- Holds up the middle of a drawer's thin plywood base, so that it doesn't sag under clothes.
- Datum: the underside of the base, and the inner face of the drawer's front board.
- The front and back boards are 396 mm apart, both 16 mm pine. Each may be recessed by up to 6 mm for this part.
- The base is 726 mm wide between the drawer's sides.
- Free height under the base, down to the drawer's lower edge: 22 mm.
- Load: 10 kg of clothes spread over the base, of which up to 62 N rests here.
- It goes in while the drawer is being put together and is then trapped. No tools.
- Never seen, but hands may brush it. 4,500 a year.

A flat pine stick does this, planed and sawn to length with no holes. It is 406.8 mm long, so each end sits 5.4 mm into its board, with 0.6 mm to spare at the bottom of each recess. The boards trap it, so it needs no glue or screws.

The section is 40 x 12 mm. With 62 N spread along the 396 mm span, the stress is 62 x 396 / 8 / (40 x 12² / 6) = 3.2 N/mm² and the sag about 1 mm, which clothes don't notice. The 12 mm thickness leaves 10 mm to the drawer's lower edge, so the brace can't scrape on anything the drawer clears. The long edges are rounded by 3 mm for the hands.

The model, in OpenSCAD:

```openscad
// Base brace, the right way up. x = 0 is its mid-length and z = 0 its underside;
// the drawer's base rests on z = 12, and the front board's inner face is at x = -198.

$fn = 96;

ROUND = 3;
PLAY = 0.6;  // round what floats or lies between other pieces
HOUSING = 4;  // how deep the drawer's sides sit in its front board
WALL = 16;
BOX_L = 430;
BOX_TAIL = 14;
BASE_GROOVE = 6;
BRACE_W = 40;
BRACE_T = 12;
INSIDE_L = BOX_L - HOUSING - WALL - BOX_TAIL;
BASE_L = INSIDE_L + 2 * (BASE_GROOVE - PLAY);
length = BASE_L;
width = BRACE_W;
thickness = BRACE_T;
radius = ROUND;

rotate([90, 0, 90])
    linear_extrude(height = length, center = true)
        translate([radius, radius])
            offset(r = radius)
                square([width - 2 * radius, thickness - 2 * radius]);
```
